Process gas enters our vacuum gauge through a 9.5 mm bore and would blow straight at a thin measuring diaphragm. Please design what stands between them.

Measured down from the diaphragm's plane, all on one axis: a seat 22.2 mm across has its floor at 1.0 mm; a well 19 mm across continues to 2.5 mm, where the bore opens. Nothing that travels straight along the bore may hit the diaphragm, yet pressure must follow quickly, so leave at least 35 mm² open. Stay 0.4 mm or more below the diaphragm.

The gases are nitrogen, argon, oxygen and dry chlorine, from vacuum to 3 bar, at 0 to 50 °C. The surrounding part is nickel alloy 625. We build 10,000 gauges a year with one in each.

A flat disc across the seat does the job. It is nickel alloy 625 like its surroundings, which suits dry chlorine and lets it be welded in place without a dissimilar joint.

At 22 mm across it drops into the seat with 0.1 mm all round. At 0.46 mm thick it leaves 0.54 mm to the diaphragm.

Eight 2.5 mm holes stand on an 8 mm radius. Their inner edges are at 6.75 mm, 2 mm outside the bore's edge, so the axial stream meets solid metal. Their outer edges, at 9.25 mm, stay inside the well. Together they open 39 mm².

The webs between holes are 3.6 mm and the rim is 1.75 mm wide, both well over the thickness, so one stroke of a compound die pierces and blanks it.

The part in FreeCAD (millimetres):

```python
"""Baffle. It stands across the inlet, so that no jet, particle or probe meets the diaphragm head on.

z = 0 is the seat's floor, 1.0 below the diaphragm, and z rises toward the diaphragm.
"""

from math import cos, radians, sin

import FreeCAD as App
import Part
from FreeCAD import Vector


def polar(radius, angle):
    return radius * cos(radians(angle)), radius * sin(radians(angle))


BAFFLE_D = 22
BAFFLE_T = 0.46
BAFFLE_HOLE, BAFFLE_HOLES = 2.5, [polar(8, a) for a in range(0, 360, 45)]

baffle = Part.makeCylinder(BAFFLE_D / 2, BAFFLE_T)
holes = [Part.makeCylinder(BAFFLE_HOLE / 2, BAFFLE_T + 2, Vector(x, y, -1)) for x, y in BAFFLE_HOLES]
baffle = baffle.cut(holes)

result = baffle
Part.show(result)
```
